An optical sensor reads a motor shaft's angle from tracks on a disc that turns with it. This is the disc, without the track pattern.

- Aluminium hub: flat seat out to 18 diameter, with a pilot 12.96 in diameter and 0.5 high. Heights are from this seat.
- A ring magnet, 12 in diameter, stands on the pilot from 0.5 to 2.5 and must stay clear.
- The sensor hangs under a circuit board at 3.5 and reads by reflection, outside the seat.
- Fixed posts leave a free circle of 30 diameter.
- Total angle error of the encoder: under 3 arc minutes. The tracks can be centred on the turning shaft before the disc is fixed.
- Up to 6,000 rpm; air up to 85 °C.
- One to a motor, 20,000 a year.

Fine reflective tracks need a flat surface that does not creep or warp at 85 °C. Soda-lime glass gives that from ordinary sheet. The disc is cut out and its bore is ground.

It is 28 across, 1 clear of the posts on each side. Outside the 18 seat that leaves a band 5 wide for the tracks. At 1 thick it leaves 2.5 under the board for the sensor.

The bore is 13, so the pilot has 0.02 a side. From 20 to 85 °C the aluminium grows 13 x 14e-6 x 65 = 0.012 more than the glass, and the clearance takes that without loading the bore. It also lets the disc be shifted until its tracks run true, then bonded. Clamping would risk cracking it.

The magnet passes through the bore with 0.5 a side. At 6,000 rpm the stress is only about 2,500 x 628² x 0.014² = 0.2 MPa.

The part in FreeCAD (millimetres):

```python
"""Code disc."""

import FreeCAD as App
import Part
from FreeCAD import Vector

CODE_D = 28
CODE_BORE = 13
CODE_T = 1

disc = Part.makeCylinder(CODE_D / 2, CODE_T)
bore = Part.makeCylinder(CODE_BORE / 2, CODE_T)

result = disc.cut(bore)
Part.show(result)
```
